Stems and low branches must be kept off the engine of an orchard mower as it drives forward, and the two guard posts at its front need bracing against each other. The posts are 30 mm square and stand in front of a cross tube, with their flat rear faces in line with the tube's front face. At the level of the tube's top their centre lines are 590 mm apart, and they spread outward by 14.5 degrees each, up to corners 160 mm higher. The tube is 30 mm deep. The engine's foremost part stays 56 mm behind the tube's front face. The engine rises and sinks with the cutting height, and its top stands 174 to 304 mm above the tube's top. A sideways knock of 2,000 N on one post is the worst load. The plant needs 300 a year, for use in wet and dirt.

A flat panel serves both jobs: it shields the engine and turns two separate posts into a braced frame. It stands on the cross tube and lies against the posts' rear faces. Between them it is therefore a trapezium, 578 mm wide at the bottom, 653 mm at the top and 146 mm high, which stops just short of the posts' corners.

The trapezium alone wouldn't keep every low branch off the engine: at the highest cut the engine's top stands 304 - 146 = 158 mm above it. The panel's middle therefore rises by another 170 mm, 12 mm higher than the engine. It is 470 mm wide, because the engine reaches up to 232 mm to one side of the machine's middle. Its corners are rounded, so that branches slide off.

Each slanting edge ends 6 mm inside the post's centre line. The panel so overlaps the post by about 9 mm, and a small error in the posts' spacing doesn't open a gap at the weld.

Even through the slots, where 443 mm of width remain, the knock causes only 2,000 N / (443 x 3 mm) = 1.5 MPa of shear. The 3 mm gauge is there for the raised middle, which no post holds. Even if the tube alone held the panel, a branch across the top edge would bend it for good only from 235 MPa x (578 x 3² / 6) mm³ / 316 mm = 645 N. The edge then gives way by 645 x 316³ / (3 x 210,000 x 470 x 3³ / 12) = 31 mm, and the engine is at least 56 - 3 = 53 mm behind the panel. A harder push leaves the middle bent. S235 is laser-cut in one pass, together with six slots 14 mm high, and the panel is powder-coated after welding.

The model, in CadQuery:

```python
"""Front plate, drawn flat: x runs across from the machine's middle, y is the height above the ground, and z = 3 is the face against the posts.

The cross tube's top is at y = 291.
"""

import cadquery as cq

PLATE = 3
SIDE_TOP = 291
RAIL = [(-480, 370, 229), (-502, 370, 427), (-292, 370, 507), (150, 370, 516), (440, 336, 451), (440, 286, 257)]  # centre line
FRONT_TOP, FRONT_SLOTS, FRONT_SLOT_Z = 437, ((122, 146), (157, 200), (212, 238)), (383, 397)
MIDDLE_W, MIDDLE_TOP, MIDDLE_CORNER = 470, 607, 15  # the raised middle covers the engine at the highest cut


def edge(z):
    (_, y1, z1), (_, y0, z0) = RAIL[4:]
    return y0 + (y1 - y0) * (z - z0) / (z1 - z0) - 6


plate = (
    cq.Workplane("XY")
    .polyline([
        (-edge(SIDE_TOP), SIDE_TOP), (edge(SIDE_TOP), SIDE_TOP), (edge(FRONT_TOP), FRONT_TOP), (MIDDLE_W / 2, FRONT_TOP), (MIDDLE_W / 2, MIDDLE_TOP),
        (-MIDDLE_W / 2, MIDDLE_TOP), (-MIDDLE_W / 2, FRONT_TOP), (-edge(FRONT_TOP), FRONT_TOP),
    ])
    .close()
    .extrude(PLATE)
    .edges("|Z")
    .edges(cq.selectors.BoxSelector((-MIDDLE_W / 2 - 1, FRONT_TOP - 1, -1), (MIDDLE_W / 2 + 1, MIDDLE_TOP + 1, PLATE + 1)))
    .fillet(MIDDLE_CORNER)
)

low, high = FRONT_SLOT_Z
for s in (-1, 1):
    for a, b in FRONT_SLOTS:
        slot = (
            cq.Workplane("XY")
            .polyline([(s * a, low), (s * b, low), (s * (b - 4), high), (s * (a - 4), high)])
            .close()
            .extrude(PLATE)
            .edges("|Z")
            .fillet(1.5)
        )
        plate = plate.cut(slot)

result = plate
```
